We need a guard round each drive wheel and its brake, under the robot's base: 1,000 a year. It must come off downward before the wheel does.

Measure x outward from the robot's centreline, y from the axle, heights from the floor. The axle is at 82.5. The tyre is 165 in diameter, x 129 to 181; the hub, 138 in diameter, reaches from 123 to 184. The brake, 87 in diameter, spans 87.5 to 124.5. All this hangs on an arm centred on x = 71 and 30 wide, which rocks 4 degrees each way about a pivot 94 ahead of the axle, so the axle rises and falls by 6.6. The pivot's lugs reach down to 67 and its bolt out to x = 109, and the arm's clamp comes down to 51 at its lowest.

The base plate's underside is at 108, with M6 threads at x = 125 and 165, y = 108 ahead and behind. Stay inside x = 200 and keep 30 clear of the floor. Expect wet floors and knocks from things lying on them.

A guard that takes knocks and needs no press tool is a folded box: 2 mm S235, laser-cut, bent, welded at its two outer corners and powder-coated. It is 149 wide, 196 long and 69 deep, with its floor 39 above the ground. The end walls turn outward into 20 mm flanges, which put the four 6.6 mm holes where a driver reaches them from below.

The wheel passes the floor through an opening 174 long, from x = 117 to 186. That leaves about 12 mm ahead of and behind the tyre with the arm at its lowest, and 2 mm beside the hub. A narrower opening, 90 long, runs on to x = 85, because the brake's underside is level with the floor and dips through it when the arm drops.

Inboard of x = 112 all walls end at 58. There they pass 9 mm under the pivot's lugs, so the box drops straight off while the arm stays in place.

The outer wall needs its ends held against knocks. Left 2 mm clear of the end walls, it would hang on two necks of floor, each 14 mm wide, which give way at about 3.3 N m apiece: some 100 N at its top edge, 67 mm up, would fold it toward the hub, 13 mm away. So both end walls run 1.8 mm further out above the bend, to 0.2 mm from the outer wall, and are welded to it over their full height before coating. It then spans 194 mm from weld to weld. Its 65 mm above the bend give way at 65 x 2² / 4 x 235 N/mm² = 15.3 N m, so even with the corners counted as hinges, and no help from the floor, it takes 4 x 15.3 / 0.194 = 315 N in the middle, three times as much. The inner wall is only 19 mm high and bends up from unbroken floor, so its corners stay open.

The model, in build123d:

```python
"""Drive housing. It guards wheel and brake, and comes off before they do.

The origin is on the underside of its floor, 39 above the ground, at x = 124.5 from the robot's centreline and y = 0 at the axle.
"""

import math
from build123d import *

SIDES = (1, -1)  # left, right
CLEAR = {3: 3.4, 4: 4.5, 5: 5.5, 6: 6.6}  # clearance holes, ISO 273
SHEET = 2
SKIRT_Z = 112
FLOOR = 4  # the bottom plate
PLATE_Z = SKIRT_Z - FLOOR
HOUSING_X0, HOUSING_X1, HOUSING_L, HOUSING_Z = 50, 199, 196, 39
TUB_FLANGE = 20
WELD_GAP = 0.2  # between end walls and outer wall
HOUSING_SCREWS_X = (125, 165)
WHEEL_GAP_X0, WHEEL_GAP_X1, WHEEL_GAP_L = 117, 186, 180
BRAKE_GAP_X0, BRAKE_GAP_L = 85, 90  # the brake passes the housing's floor here
ARM_GAP_X1, ARM_GAP_Z = 112, 58  # inboard, the housing's walls pass under the arm and its pivot bolt
UP = (Align.CENTER, Align.CENTER, Align.MIN)


def tan(a):
    return math.tan(math.radians(a))


def both(points):
    """Each point and its mirror image in x, the left ones first."""
    return [(s * x, *rest) for s in SIDES for x, *rest in points]


def folded(points, t, plane, r=None):
    """Section of a folded sheet: one face runs through the points, the metal lies on their left, r is the inside radius."""
    r, p = r or t, [Vector(*q) for q in points]
    ways = [(b - a).normalized() for a, b in zip(p, p[1:])]
    left = [Vector(-w.Y, w.X) for w in ways]
    edges = [Edge.make_line(p[0], p[0] + left[0] * t), Edge.make_line(p[-1], p[-1] + left[-1] * t)]
    for depth in (0, t):
        at = p[0] + left[0] * depth
        for k, (before, after) in enumerate(zip(ways, ways[1:])):
            back = (r + t * (before.cross(after).Z > 0)) * tan(before.get_angle(after) / 2)
            a, b = p[k + 1] - before * back + left[k] * depth, p[k + 1] + after * back + left[k + 1] * depth
            edges += [Edge.make_line(at, a), Edge.make_tangent_arc(a, before, b)]
            at = b
        edges.append(Edge.make_line(at, p[-1] + left[-1] * depth))
    return plane * Face(Wire(edges))


def holes(d, places, plane=Plane.XY, reach=10):
    """Holes through all that lies within reach of the plane."""
    with Locations(*[plane * Pos(*p) for p in places]):
        Cylinder(d / 2, 2 * reach, mode=Mode.SUBTRACT)


HOUSING_HOLES = [(x, s * (HOUSING_L + TUB_FLANGE) / 2) for s in SIDES for x in HOUSING_SCREWS_X]


def tub(width, length, depth):
    """A box folded from SHEET, with flanges turned outward on its two end walls, their tops at depth."""
    x, y, fold = width / 2, length / 2, 2 * SHEET
    ends = [(-y - TUB_FLANGE, depth - SHEET), (-y, depth - SHEET), (-y, 0), (y, 0), (y, depth - SHEET), (y + TUB_FLANGE, depth - SHEET)]
    with BuildPart() as box:
        extrude(folded(ends, SHEET, Plane.YZ), x - fold, both=True)
        extrude(folded([(-x, depth), (-x, 0), (x, 0), (x, depth)], SHEET, Plane.XZ), y - fold, both=True)
        with Locations(*both([(x - SHEET / 2, 0, fold)])):  # the long walls run on to the corners, 2 clear of the end walls
            Box(SHEET, length, depth - fold, align=UP)
    return box.part


middle = (HOUSING_X0 + HOUSING_X1) / 2
with BuildPart() as housing:
    add(tub(HOUSING_X1 - HOUSING_X0, HOUSING_L, PLATE_Z - HOUSING_Z))
    # Between their bends the end walls run on to the outer wall, and are welded to it before coating
    with Locations(*[(HOUSING_X1 - middle - SHEET - WELD_GAP, s * (HOUSING_L - SHEET) / 2, 2 * SHEET) for s in SIDES]):
        Box(2 * SHEET, SHEET, PLATE_Z - HOUSING_Z - 4 * SHEET, align=(Align.MAX, Align.CENTER, Align.MIN))
    with BuildSketch():
        with Locations(((WHEEL_GAP_X0 + WHEEL_GAP_X1) / 2 - middle, 0)):
            RectangleRounded(WHEEL_GAP_X1 - WHEEL_GAP_X0, WHEEL_GAP_L - 6, 6)
        with Locations((WHEEL_GAP_X0 - middle, 0)):
            RectangleRounded(2 * (WHEEL_GAP_X0 - BRAKE_GAP_X0), BRAKE_GAP_L, 6)
    extrude(amount=SHEET, mode=Mode.SUBTRACT)
    with BuildSketch(Plane.XZ):
        with Locations((ARM_GAP_X1 - middle, ARM_GAP_Z - HOUSING_Z)):
            RectangleRounded(ARM_GAP_X1, PLATE_Z, 6, align=(Align.MAX, Align.MIN))
    extrude(amount=HOUSING_L, both=True, mode=Mode.SUBTRACT)
    holes(CLEAR[6], [(x - middle, y) for x, y in HOUSING_HOLES], Plane.XY.offset(PLATE_Z - HOUSING_Z))

result = housing.part
```
